Inside a power chuck, one sliding piece turns the drawbar's axial pull into the radial movement of three jaws, and keeps them centred. Heights are measured forward from the back plate's face, with the jaws open.

- It slides in an 85.00 to 85.01 mm bore and moves 21 mm rearward to close. A cover lies at 75 mm. The plate has a 60 mm centre hole.
- Each jaw, at 120°, has a T-hook from 31.3 to 68 mm: ears 25 mm wide and 8.9 mm thick, neck 11 mm with R2 roots, then a 12 mm gap before the jaw widens. The inner face is 25.1 mm from the axis at 31.3 mm.
- Each jaw must move 4.4 mm inward over the stroke, and be pushed out again.
- A tubular draw sleeve, threaded M38 x 1.5, enters from the rear; its front end stands at 36.2 mm. It pulls with 25 kN and must be locked.
- A 17 mm hexagon key must pass through the centre.
- Greased sliding contact; 2,000 a year.

Moving 4.4 mm in 21 mm calls for grooves sloping at 11.8°. They slide under load, so I use 20MnCr5: turned from bar, grooved on a tilted fixture, case hardened and ground.

The guide is 84.99 mm across for the smallest bore, and ground to match a larger one, for about 0.01 mm of play. At 52 mm long it uses the 54 mm left by the stroke, staying 0.8 mm from the cover and 1.2 mm from the plate.

Each T-groove is 28 mm wide and 9 mm high, giving the hook 0.1 mm of play, with R1.5 corners. The 15 mm neck leaves 5 mm of ear bearing on each side. The lips are 11.7 mm thick at the front, thinning to about 5 mm at the rear.

The key hole is 22 mm, as the key measures 19.6 mm over its corners. It leaves 5.1 mm of wall under the grooves at the front.

A 54 mm boss, 8 mm high, fits the plate's hole and deepens the sleeve's socket to 22 mm, 19 mm of it thread. An M5 hole through the boss takes the locking screw.

The model, in build123d:

```python
"""Plunger. z = 0 is its front face and z runs rearward, against the brief's heights; with the jaws open, that face stands at 74.2 mm."""

import math
from build123d import *

JAW_ANGLES = (0, 120, 240)
STROKE, JAW_TRAVEL = 21, 4.4  # of the plunger, and of each jaw
SLOPE = JAW_TRAVEL / STROKE
WEDGE = math.degrees(math.atan(SLOPE))
RELIEF = 0.3
BORE_PLAY = 0.01  # the plunger centres the jaws, so it is ground to match the bore
CORNER_R = 1.5  # in the loaded corners of the T-grooves
BORE_D = 85
CHAMFER = 1
PLUNGER_D, PLUNGER_L = BORE_D - BORE_PLAY, 52
BOSS_D, BOSS_H, BOSS_FILLET = 54, 8, 2
GROOVE_REAR_R, GROOVE_W, GROOVE_H, NECK_W, LIP_EDGE_R = 27, 28, 9, 15, 41
GROOVE_FRONT_R = GROOVE_REAR_R - SLOPE * PLUNGER_L
SHOULDER = 21
LIP_TOP = SHOULDER - RELIEF  # the flat on the lips
KEY_HOLE_D = 22
SOCKET_DEEP = 22
UNDERCUT_D, UNDERCUT_W, MOUTH_D = 38.5, 3, 39.5
LOCK_M = 5
LOCK_Z = PLUNGER_L + BOSS_H / 2
LOCK_ANGLE = 300
SLEEVE_D = 38
UP = (Align.CENTER, Align.CENTER, Align.MIN)
OUT = (Align.MIN, Align.CENTER)


def radial(angle, r, z):
    """A place on a round face, with its z outward."""
    return Rot(0, 0, angle) * Pos(r, 0, z) * Rot(0, 90, 0)


top = PLUNGER_L + BOSS_H
with BuildPart() as plunger:
    Cylinder(PLUNGER_D / 2, PLUNGER_L, align=UP)
    chamfer(plunger.edges().filter_by(GeomType.CIRCLE), CHAMFER)
    Cylinder(BOSS_D / 2, top, align=UP)
    root, rim = plunger.edges().filter_by(GeomType.CIRCLE).filter_by(lambda e: abs(e.radius - BOSS_D / 2) < 0.01).sort_by(Axis.Z)
    fillet(root, BOSS_FILLET)
    chamfer(rim, CHAMFER)
    with Locations((0, 0, top)):
        CounterBoreHole(KEY_HOLE_D / 2, SLEEVE_D / 2, SOCKET_DEEP)
        CounterSinkHole(KEY_HOLE_D / 2, MOUTH_D / 2, counter_sink_angle=90)
    with Locations((0, 0, top - SOCKET_DEEP)):
        Cylinder(UNDERCUT_D / 2, UNDERCUT_W, align=UP, mode=Mode.SUBTRACT)
    for angle in JAW_ANGLES:  # T-grooves
        with BuildSketch(Plane(Rot(0, 0, angle) * Pos(GROOVE_FRONT_R, 0, 0) * Rot(0, WEDGE, 0))):
            RectangleRounded(GROOVE_H, GROOVE_W, CORNER_R, align=OUT)
            Rectangle(LIP_TOP, NECK_W, align=OUT)
            with Locations((LIP_TOP, 0)):
                Rectangle(LIP_TOP, PLUNGER_D, align=OUT)
        extrude(amount=top, both=True, mode=Mode.SUBTRACT)
    with BuildSketch(), PolarLocations(LIP_EDGE_R + NECK_W / 2, 3):  # chamfers on the lips
        RegularPolygon(NECK_W, 4)
    extrude(amount=top, mode=Mode.SUBTRACT)
    with Locations(radial(LOCK_ANGLE, BOSS_D / 2, LOCK_Z)):
        Hole(LOCK_M / 2, BOSS_D / 4)

result = plunger.part
```
